On a lift ram's crosshead, a chain sheave runs on ball bearings on a fixed 25 mm axle. Between the crosshead's side face and the first bearing's inner ring, which measures 33.6 mm outside, 7 mm must be kept free of play while an end screw clamps the stack with about 15 kN. The outer ring and the sheave turn and may not be touched; one truck has two such gaps, so 120 a year.

A plain ring does this, as long as it presses on the inner ring only. Its outside is 32 mm, 0.8 mm a side within the inner ring's edge, so it can't rub on seal or outer ring.

The bore is 25.2 mm. It slides over the axle without force, and centring doesn't matter, since the axle carries the bearing. The length of 7 mm places the sheave.

With 0.5 mm chamfers, each end face keeps 216 mm² of contact. The clamping force of 15 kN gives 69 MPa, so ordinary free-cutting steel is enough. It is turned and parted off from bar, which needs no second machine, and zinc-plated against rust. The chamfers also keep burrs from tilting the inner ring.

The part in build123d (millimetres):

```python
"""Sheave spacer."""

from build123d import *

SHEAVE_BEARING = (25, 52, 18)  # 4205
CROSSHEAD = 70
CHAIN_Y = 60


def spun(*profile):
    """The solid of a (diameter, z) profile."""
    return Solid.revolve(Face(Wire.make_polygon([(d / 2, 0, z) for d, z in profile])), 360, Axis.Z)


def turned(*profile, at=((0, 0),), mode=Mode.ADD):
    """Revolves a (diameter, z) profile about z of each place."""
    with Locations(*at):
        add(spun(*profile), mode=mode)


def sleeve(outer, inner, z0, z1, c=0.5):
    """A turned ring with its four edges chamfered."""
    turned((inner + 2 * c, z0), (outer - 2 * c, z0), (outer, z0 + c), (outer, z1 - c), (outer - 2 * c, z1), (inner + 2 * c, z1), (inner, z1 - c), (inner, z0 + c))


with BuildPart() as part:
    sleeve(32, SHEAVE_BEARING[0] + 0.2, 0, CHAIN_Y - SHEAVE_BEARING[2] - CROSSHEAD / 2)

result = part.part
```
